Stone guards are needed for the air outlets on the roof of a mining truck's electrical cabinet.

The outlets are windows in 3 steel sheet, all 320 high:
- two are 620 wide and take one guard each;
- two are 1,310 wide and take two guards side by side.

Requirements:
- One guard for all windows, fixed to the sheet's inner face for good.
- 0.5 m3/s of air leaves through each guard, at no more than 6 m/s.
- Stones of 40 and larger stay out.
- Behind a 620 window there is 658 of clear width.
- Outdoor use with vibration.

That makes 900 guards a year.

Two guards have to fill the wide window, so each is 1,310/2 = 655 wide. In the narrow window the same piece laps the edges by 17.5 a side, and it still fits the 658 behind it. At 355 high it laps every window at top and bottom, which is where it is welded.

I cut the openings in 3 structural sheet. Expanded mesh would come with loose strand ends and need a border; here the border is part of the piece.

The openings are diamonds, 62 wide and 46 high, in staggered rows. The largest ball that passes is 37, so a 40 stone stays out. Staggering leaves straight webs, 11 wide, running both ways across the sheet.

There are 75 diamonds with 0.107 m2 of open area. Half a cubic metre a second leaves at 4.7 m/s, inside the limit. The pattern spans 622 x 316, so nearly all of it lies in the narrow window.

CAD program (CadQuery, mm):

```python
"""Hood mesh."""

import cadquery as cq

T3 = 3.04
CABINET_TOP = 5950
HOOD_TOP = 6375
MESH_W = 655

y0, y1 = CABINET_TOP + 50, HOOD_TOP - 20
cells = [(x, z) for k, z in enumerate(range(CABINET_TOP + 95, HOOD_TOP - 50, 30)) for x in range(-280 + 40 * (k % 2), 300, 80)]

piece = cq.Workplane("XY").moveTo(0, (y0 + y1) / 2).rect(MESH_W, y1 - y0)
for x, z in cells:
    piece = piece.polyline([(x - 31, z), (x, z - 23), (x + 31, z), (x, z + 23)]).close()

result = piece.extrude(T3)
```
